Along the rear of a mixer granulator's base frame, one member carries half of the loaded machine, 3320 kg x 9.81 / 2 = 16.3 kN, from the columns and cross members down to two legs. Measured from the floor under the bowl's axis, x toward the motor and y to the rear, the legs (200 mm square, at x -217 and 1270, y 603) end 240 mm up, two columns 100 mm square stand 340 mm up at x -400 and 530, y 670, five cross members end at y 570 between x -317 and 1590, and the hood's feet take M10 bolts from above at x -420, 530 and 1520, y 748. There is room from x -478 to 1602 and out to y 787; the place is dry and away from the product, cost matters, and 12 are needed a year.

The rail links legs, columns and cross members, so I use one straight length of 200 x 100 x 6 mm tube, sawn to 2060 mm and laid flat. In a dry place away from the product, painted S235 does the work of dearer stainless tube.

The 100 mm height fills the space between legs and columns. The 200 mm width leaves 50 mm beside each column, where the hood's bolts go.

If all 16.3 kN stood midway between the legs, 1487 mm apart, the moment would be 16.3 x 1.487 / 4 = 6.1 kN m. On the 110 cm³ of section modulus left at the middle bolt hole, that gives about 55 N/mm², against a yield of 235.

Nobody can hold a nut inside the tube, so three 13 mm holes, 78 mm outside the centreline, take M10 blind rivet nuts. They are countersunk to 16 mm so that the hood's feet lie flat.

CAD program (CadQuery, mm):

```python
"""Rear rail. The origin lies in the middle of the tube's end, at x -470, y 670 and 290 mm above the floor; from there x runs to the rear, y up and z toward the motor."""

import cadquery as cq

RIVET_NUT = {5: 7, 6: 9, 8: 11, 10: 13}
RIVET_HEAD = 1.5
SKIN = 3
HALF = 790
CLEAT_X = (-420, 530, 1520)
CLEAT_HOLE = 39
RAIL_W, RAIL_H, TUBE_T, RAIL_Y, RAIL_X = 200, 100, 6, 670, (-470, 1590)


def rounded_bar(w, h, r, length):
    return cq.Workplane("XY").rect(w, h).extrude(length).edges("|Z").fillet(r)


def hollow_section(w, h, t, length):
    outer = rounded_bar(w, h, 2 * t, length)
    return outer.cut(rounded_bar(w - 2 * t, h - 2 * t, t, length))


side = 1

rail = hollow_section(RAIL_W, RAIL_H, TUBE_T, RAIL_X[1] - RAIL_X[0])
rail = (
    rail.copyWorkplane(cq.Workplane("ZX", origin=(0, RAIL_H / 2, 0)))
    .pushPoints([(x - RAIL_X[0], side * (HALF - SKIN - CLEAT_HOLE - RAIL_Y)) for x in CLEAT_X])
    .cskHole(RIVET_NUT[10], RIVET_NUT[10] + 2 * RIVET_HEAD, 90, depth=RAIL_H / 2)
)

result = rail
```
